A shuttle trails a 12 mm rubbery cable behind it, at up to 2 m/s, across steel cross members at -25 °C. This part keeps the cable off the steel, 200 a year. It lies on top of a member at least 50 mm wide, whose edges may be rounded to 10 mm. Along the member, from the part's middle, the cable may cross anywhere within 45 mm either way, and it slides across the member in both directions. The lowest edge that crosses this part passes 27 mm above the member's top and must clear the cable where it lies on this part. Two M4 threads in the member are free to be placed along its length.

The cable has to climb on from either side and slide off again without a sharp edge, at a temperature where many plastics turn brittle. Polyethylene stays tough and slippery there, so I take HDPE strip.

Its section is 40 mm wide and 10 mm high, with both upper edges bevelled 10 mm in and 3 mm down, which leaves a flat crown of 20 mm. Slide and cable together stand 22 mm high, so 5 mm remain under the shuttle.

The length is 200 mm because of the screws. They sit 90 mm from the middle, well outside the 45 mm where the cable runs, and their heads are countersunk as well.

As the section is the same all along, the strip is bought or planed with its bevels, sawn to length, then drilled and countersunk. That needs no mould for 200 pieces.

CAD program (CadQuery, mm):

```python
"""Cable slide."""

import cadquery as cq

SIDES = (-1, 1)
CLEAR = {4: 4.5, 5: 5.5, 6: 6.6, 8: 9, 10: 11, 12: 13.5, 14: 15.5, 16: 17.5}
SUNK_HEAD = 2.24  # ISO 10642 head across, in thread diameters
SKATE_L = 200
SKATE_W = 40
SKATE_T = 10
SKATE_RAMP = (10, 3)
SKATE_SCREW = 90


def skate_section():
    half, (run, drop) = SKATE_W / 2, SKATE_RAMP
    return [(-half, 0), (half, 0), (half, SKATE_T - drop), (half - run, SKATE_T), (run - half, SKATE_T), (-half, SKATE_T - drop)]


result = (
    cq.Workplane("YZ")
    .polyline(skate_section())
    .close()
    .extrude(SKATE_L / 2, both=True)
    .faces(">Z")
    .workplane(origin=(0, 0, SKATE_T))
    .pushPoints([(s * SKATE_SCREW, 0) for s in SIDES])
    .cskHole(CLEAR[4], SUNK_HEAD * 4, 90)
)
```
